When a spraying drone is folded for the road, each of its four side arms swings level against the frame and must stay there. Design the part that catches the arm.

- The arm is a 38 mm tube. Folded, its axis runs parallel to the frame's face, 103 from it and 62 outboard of the mounting point.
- It arrives from outboard, moving square to its own axis and parallel to the face.
- An 8 mm hose runs along the arm, its centre 25 from the arm's axis, and is free for 225 where the arm is caught. Folded, it lies outboard on two of the arms, and on the side away from the frame on the other two.
- The mounting point lies midway between two pilot holes for 4.2 mm thread-forming screws, 14 apart along the arm.
- Hold against a pull of 15 N outboard; a hand must free the arm without a tool or a catch to find.
- Same part on upper and lower faces of the frame.
- Wet, dusty, sunny; thousands of foldings.
- 32,000 a year.

A latch would need a second piece, so the arm snaps into an open ring. The ring is 38.2 in bore, 5 thick and 24 wide. Its lower lip is level with the tube's underside and only the upper jaw overhangs, by 6 mm, so one side springs and the arm isn't pushed off its level.

The jaw bends from the stalk round to its lip, some 150° of ring at 21.6 mean radius. Opened by 6, it strains by about 0.23 x 6 x 5 / 21.6² = 1.5 %. Unfilled PA6 takes that again and again; a glass-filled grade would be over its limit.

The pull sets the ring's wall. In use PA6 takes up water, and its modulus falls to about 1,000 MPa. The jaw's section has 24 x 5³ / 12 = 250 mm⁴. The pull peaks with the jaw lifted by 4, which takes 4 x 1,000 x 250 / (3.7 x 21.6³) = 27 N; with the tube's slope at the lip and a friction of 0.3, that is about 25 N outboard, where 15 N is needed. A wall of 3.5 would let go at about 10 N, 5 N short. The 25 N is an estimate, to be tested.

Where the hose lies beyond the jaw, the ring pushes it aside by 3.1. Free over 225, it gives that easily; whether the lip catches it on the way in has to be tried.

Lips 13 long, flared 25°, guide the tube in. The stalk is hollowed from both sides to a 2.4 web, with a gusset at the foot, which keeps it stiff without thick, slow-cooling plastic. The ring, 5 thick, cools last and sets the moulding time. The profile is drawn from both sides with 1° of draft; a slide carries the pins for the two screw holes.

The part in CadQuery (millimetres):

```python
"""Arm clip. A ramp leads the arm in under the jaw, which springs at under 2 % strain. By estimate, it lets go at about 25 N."""

import cadquery as cq
from math import cos, radians, sin, sqrt, tan

SIDE_X, SIDE_Y = 835, 434
Z_FRONT, Z_REAR = 594, 466  # arm axes: a rear motor passes under a front arm as it folds
SWEEP = 21
SIDE_ARM = 635  # motor axis to the split of the hinge
SIDE_FOLD = 113
TUBE_D = 38
PIN_X = 32
PIN_Z = -36
FRAME_HALF = 25
CLIP_X, CLIP_Y, CLIP_W, CLIP_SCREW = 180, 124, 24, 7
CLIP_WALL, CLIP_GRIP, CLIP_LIP, CLIP_FLARE, CLIP_ROOTS = 3.5, 6, 13, 25, (240, 195)  # the ring leaves the stalk at these angles
CLIP_RING = 5  # the ring's wall, thicker than the foot's CLIP_WALL: at 3.5 the jaw would let go at about 10 N
CLEAR = {3: 3.4, 4: 4.5, 5: 5.5}
BOTH = (-1, 1)


def clip_centre():
    """Where a folded arm's axis crosses its clip."""
    hinge = (
        cq.Location((SIDE_X, -SIDE_Y, Z_FRONT), (0, 0, -SWEEP))
        * cq.Location((-SIDE_ARM, 0, 0))
        * cq.Location(cq.Plane.named("YZ"))
    )
    folded = hinge * cq.Location((PIN_X, 0, PIN_Z), (0, SIDE_FOLD, 0)) * cq.Location((-PIN_X, 0, -PIN_Z))
    clip_place = cq.Location((CLIP_X, CLIP_Y, Z_REAR + FRAME_HALF), (0, 0, SIDE_FOLD - SWEEP - 90))
    point = (clip_place.inverse * folded).toTuple()[0]
    return point[0], point[2]


x, z = clip_centre()
r, half = TUBE_D / 2 + 0.1, CLIP_W / 2
draft = half * tan(radians(1))
lower, upper = [(x + (r + 2) * cos(radians(angle)), z + (r + 2) * sin(radians(angle))) for angle in CLIP_ROOTS]
stalk = [(5, 0), (20, 0), lower, upper]


def lip(k, along, out=0):
    flare, throat = radians(CLIP_FLARE), TUBE_D / 2 - CLIP_GRIP * (k > 0)
    return (
        x + sqrt(r ** 2 - throat ** 2) + along * cos(flare) - out * sin(flare),
        z + k * (throat + along * sin(flare) + out * cos(flare)),
    )


def prism(points, height, taper=1):
    return cq.Workplane("XY").polyline(points).close().extrude(height, taper=taper)


# pocket in the stalk, wider towards its mouth
beyond = [
    tuple(a + (b - a) * 1.12 for a, b in zip(foot, root))
    for foot, root in ((stalk[1], lower), (stalk[0], upper))
]
rim = cq.Wire.makePolygon([cq.Vector(*point) for point in [*stalk[:2], *beyond]], close=True)
pocket = cq.Solid.makeLoft(
    [
        rim.offset2D(-2.4, "intersection")[0].translate(cq.Vector(0, 0, 1.2)),
        rim.offset2D(draft - 2.4, "intersection")[0].translate(cq.Vector(0, 0, 1.2 + half)),
    ],
    True,
)

profile = (
    prism(stalk, half)
    .cut(pocket)
    .union(prism([(-14, 0), (7, 0), (7, CLIP_WALL), (-14, CLIP_WALL)], half))
    .union(prism([(-13, 3), (7, 3), (26.5, 56)], 1.2))  # gusset
    .union(cq.Solid.makeCone(r + CLIP_RING, r + CLIP_RING - draft, half, cq.Vector(x, z, 0)))
)
for k in BOTH:
    corners = [lip(k, 0, -1), lip(k, CLIP_LIP, -1), lip(k, CLIP_LIP, 3), lip(k, 0, 3)][::k]
    jaw = cq.Sketch().polygon([*corners, corners[0]]).vertices().fillet(1).reset()
    profile = profile.union(cq.Workplane("XY").placeSketch(jaw).extrude(half, taper=1))
profile = (
    profile
    .cut(cq.Solid.makeCone(r, r + draft, half, cq.Vector(x, z, 0)))
    .cut(prism([lip(-1, -8), lip(-1, 20), lip(1, 20), lip(1, -8)], half, taper=-1))  # lead-in
    .mirror("XY", union=True)
)

screws = (
    cq.Workplane("XY")
    .pushPoints([(0, k * CLIP_SCREW) for k in BOTH])
    .circle(CLEAR[4] / 2)
    .extrude(5)
)
clip = profile.rotate((0, 0, 0), (1, 0, 0), 90).cut(screws)

result = clip
```
